Two spinning wire brushes clean a soldering tip and fling off hot solder crumbs. Design the box that catches them and that the operator empties by hand.

Take x outward from the wall that carries the brushes, y across from the middle, z up from the deck. The brushes lie along x, end at x = 33.3 and are 25 mm thick, at y = ±11.5, z = 74. The wall belongs to a housing with side faces at y = ±40, which have M3 threads at x = -9, z = 74 for thumb screws. A stand reaches up to z = 30 below.

The tip comes down between the brushes at x = 21. The wire nozzle's holder hangs over x = 37 to 53, down to z = 93, and a thin tube slants down from it towards the tip. A separate lid will need M3 threads at x = 25, z = 84 on both sides.

The box must come off with the brushes in place and not spill. Please plan for 200 a year.

Hot crumbs and flux rule out plastic and soon spoil paint, so the box is 1 mm stainless steel 304, laser-cut and folded from one blank.

Floor, sides and end wall enclose the brushes out to x = 50. Corners left open would spill: with plain bend reliefs, each corner of the floor has a hole 1.5 mm square, with a slot 1.5 to 2.1 mm wide running up from it, and fine crumbs fall through. So the walls meet with gaps of 0.2 mm, and all four corners are welded tight and ground flush, from the floor up to the top of the lip at the inner end and up to the flaps at the outer end. Where two bends meet, the sheet can't close: a hole 1.2 mm square stays in each corner of the floor, and the weld fills it, with filler rod. Above the flaps a slot of 1.2 mm stays open, 45 mm over the floor. Flaps from the end wall wrap 10 mm round the sides between z = 52 and 77, where crumbs fly off the brushes.

The inner end is open above a 14 mm lip, which keeps the crumbs in when the box is carried off. The lip ends at z = 44.5, well under the brushes at 61.5. A pull of 35 mm brings it past their ends, and the box lifts away.

Two ears reach back along the housing's sides, with 3.8 mm holes for the thumb screws. Holes of 4.2 mm take clinch nuts for the lid, as 1 mm sheet is too thin to tap. The end wall ends at z = 91, only 2 mm under the nozzle's holder, so an opening 32 mm wide and 26 mm deep gives it more room.

The model, in FreeCAD:

```python
"""Catch box."""

import math

import FreeCAD as App
import Part
from FreeCAD import Vector

BACK = Vector(0, 1, 0)


def pair(half, middle=0):
    return (middle - half, middle + half)


CLINCH_HOLE = {3: 4.2, 4: 5.4, 6: 8.7}
CLEANER_W = 80
CLEANER_Z = (30, 92)
CATCH_L = 50
CATCH_SCREWS, CATCH_LID_SCREWS = (-9, 74), (25, 84)  # x, z on both sides


def outline(corners):
    """A polygon; a third number at a corner is its radius."""
    points = [Vector(c[0], c[1], 0) for c in corners]
    runs = []
    for i, corner in enumerate(corners):
        p = points[i]
        r = corner[2] if len(corner) > 2 else 0
        if not r:
            runs.append([p])
            continue
        a = (points[i - 1] - p).normalize()
        b = (points[(i + 1) % len(points)] - p).normalize()
        angle = a.getAngle(b) / 2
        setback = r / math.tan(angle)
        middle = p + (a + b).normalize() * (r / math.sin(angle) - r)
        runs.append([p + a * setback, middle, p + b * setback])
    edges = []
    for i, run in enumerate(runs):
        if len(run) == 3:
            edges.append(Part.Arc(*run).toShape())
        edges.append(Part.LineSegment(run[-1], runs[(i + 1) % len(runs)][0]).toShape())
    return Part.Face(Part.Wire(edges))


def oblong(us, vs, r=0):
    return [(us[0], vs[0], r), (us[1], vs[0], r), (us[1], vs[1], r), (us[0], vs[1], r)]


def prism(axis, span, corners):
    """An outline in (y, z), (x, z) or (x, y), extruded along the third axis."""
    start, length = min(span), max(span) - min(span)
    face = outline(corners)
    if axis == "x":
        turn = App.Rotation(Vector(1, 1, 1), 120)
        face.Placement = App.Placement(Vector(start, 0, 0), turn)
        return face.extrude(Vector(length, 0, 0))
    if axis == "y":
        turn = App.Rotation(Vector(1, 0, 0), 90)
        face.Placement = App.Placement(Vector(0, start, 0), turn)
        return face.extrude(Vector(0, length, 0))
    face.Placement = App.Placement(Vector(0, 0, start), App.Rotation())
    return face.extrude(Vector(0, 0, length))


def folded(axis, span, line, t):
    """Bent sheet: the metal lies left of the line. The inside radius is t."""
    points = [Vector(u, v, 0) for u, v in line]
    ways = [(b - a).normalize() for a, b in zip(points, points[1:])]
    near, far = [], []
    for p, a, b in zip(points, [ways[0], *ways], [*ways, ways[-1]]):
        q = p + Vector(-a.y - b.y, a.x + b.x, 0) * (t / (1 + a.dot(b)))
        turn = a.cross(b).z
        radii = (0, 0) if abs(turn) < 1e-6 else (2 * t, t) if turn > 0 else (t, 2 * t)
        near.append((p.x, p.y, radii[0]))
        far.append((q.x, q.y, radii[1]))
    return prism(axis, span, near + far[::-1])


low, top, half = CLEANER_Z[0] + 0.5, CLEANER_Z[1] - 1, CLEANER_W / 2 + 1
notch = 2.2  # the corners are notched 0.2 past the bends, and welded tight
sheets = [
    folded("x", (0.5 + notch, CATCH_L - notch), [(-half, top), (-half, low), (half, low), (half, top)], 1),
    folded("y", pair(half - notch), [(0.5, low + 14), (0.5, low), (CATCH_L, low), (CATCH_L, top)], 1),  # the lip keeps the dross in when the box is off
    folded("z", (52, 77), [(CATCH_L - 10, -half - 1.2), (CATCH_L, -half - 1.2), (CATCH_L, half + 1.2), (CATCH_L - 10, half + 1.2)], 1),
]
for y in (-half, half - 1):
    sheets.append(prism("y", (y, y + 1), [(0.5, low + notch), (3, low + notch), (3, top), (0.5, top), (0.5, 82), (-16, 82, 4), (-16, 66, 4), (0.5, 66)]))
    sheets.append(prism("y", (y, y + 1), oblong((CATCH_L - 3, CATCH_L), (low + notch, 51.8))))  # up to the flaps
for x, z in ((0.5, low + 14), (CATCH_L - 1, top)):  # lip and end wall reach within 0.2 of the sides
    sheets.append(prism("x", (x, x + 1), oblong(pair(half - 1.2), (low + notch, z))))
box = sheets[0].multiFuse(sheets[1:]).removeSplitter()

cuts = [prism("x", (CATCH_L - 1, CATCH_L), oblong(pair(16), (top - 26, top + 5), 1))]
for (x, z), d in ((CATCH_SCREWS, 3.8), (CATCH_LID_SCREWS, CLINCH_HOLE[3])):
    for y in (-half, half - 1):
        cuts.append(Part.makeCylinder(d / 2, 1, Vector(x, y, z), BACK))

result = box.cut(cuts).removeSplitter()
Part.show(result)
```
